Design the corner upright of a welded plinth that carries a swinging test machine. Take the centre of its foot as datum, with x to the right and y to the rear.

- It stands on a 20 mm floor plate and carries a deck whose underside is 530 mm higher.
- Horizontal tubes, 100 mm wide and 50 mm high, are welded to its right and rear faces, centred 90 and 505 mm up.
- Cover sheets 2 mm thick lie on its front and left faces, which are 50 mm from the centre. M6 × 10 screws hold them at heights of 55, 281 and 508 mm, at x = -28 in front and y = 22 on the left.
- Load: 4.5 kN down and 0.5 kN sideways at the top.
- 20 a year, for indoor use.

Square box tube of S235 suits this: it is sawn to 530 mm, and its flat faces take both the horizontal tubes and the covers without brackets. At 100 mm it matches the width of the tubes that meet it, so their sides lie flush.

Strength is not the issue. Sideways, 0.5 kN × 530 mm is 265 N m, and a section modulus of about 64 cm³ keeps that near 4 MPa. The wall is 6 mm so that the covers' M6 screws can be tapped straight into it, with six pitches of thread and no nuts inside a closed tube.

The six holes go through one wall only, three in the front face and three in the left. The post is painted after welding.

CAD program (build123d, mm):

```python
"""Left post."""

from build123d import *

DOWN = (0, 0, -1)
LEFT = (-1, 0, 0)
BACK = (0, 1, 0)


def facing(point, way):
    """A place whose z axis points along way."""
    return Plane(origin=point, z_dir=way).location


PLINTH_X = 862
PLINTH_Y = 672
PLINTH_H = 570
DECK_T = 20
POST = 100
TUBE_WALL = 6
TUBE_R = 9
SOLE_T = 20
POST_H = PLINTH_H - DECK_T - SOLE_T
SCREW_ROWS = (528, 301, 75)
FRONT_SCREWS = [240 * k - 840 for k in range(8)]
SIDE_SCREWS = [240 * k - 600 for k in range(6)]


def outline(*corners, plane=Plane.XY):
    """A polygon through (x, y) or (x, y, corner radius)."""
    with BuildSketch(plane) as sketch:
        with BuildLine():
            Polyline(*[c[:2] for c in corners], close=True)
        make_face()
        for x, y, radius in (c for c in corners if len(c) > 2):
            fillet(sketch.vertices().sort_by_distance((x, y, 0))[0], radius)
    return sketch.sketch


def half_section(*corners):
    """Half the section of a round piece through (diameter, z) or (diameter, z, chamfer)."""
    points, line = [Vector(c[0] / 2, c[1]) for c in corners], []
    for k, corner in enumerate(corners):
        here, neighbours = points[k], (points[k - 1], points[(k + 1) % len(points)])
        line += [here + (other - here).normalized() * corner[2] for other in neighbours] if len(corner) > 2 else [here]
    return outline(*[(p.X, p.Y) for p in line], plane=Plane.XZ)


def holes(points, diameter, depth, way=DOWN, sink=0, counterbore=None, blind=False):
    """Drills from each point along way; a blind hole ends in the drill's point."""
    mouth = [(diameter, 0)]
    if sink:
        mouth = [(sink, 0), (diameter, (sink - diameter) / 2)]
    if counterbore:
        mouth = [(counterbore[0], 0), counterbore, (diameter, counterbore[1])]
    profile = half_section((0, 0), *mouth, (diameter, depth), (0, depth + 0.25 * diameter * blind))
    with Locations(*[facing(point, way) for point in points]):
        add(Solid.revolve(profile.face(), 360, Axis.Z), mode=Mode.SUBTRACT)


def box_section(width, height):
    with BuildSketch() as sketch:
        RectangleRounded(width, height, TUBE_R)
        RectangleRounded(width - 2 * TUBE_WALL, height - 2 * TUBE_WALL, TUBE_R - TUBE_WALL, mode=Mode.SUBTRACT)
    return sketch.sketch


def make_right_post():
    with BuildPart() as post:
        extrude(box_section(POST, POST), amount=POST_H)
        holes([(FRONT_SCREWS[-1] - PLINTH_X + POST / 2, -POST / 2, z - SOLE_T) for z in SCREW_ROWS], 6, TUBE_WALL, BACK)
        holes([(POST / 2, SIDE_SCREWS[0] + PLINTH_Y - POST / 2, z - SOLE_T) for z in SCREW_ROWS], 6, TUBE_WALL, LEFT)
    return post.part


with BuildPart() as post:
    mirror(make_right_post(), about=Plane.YZ)

result = post.part
```
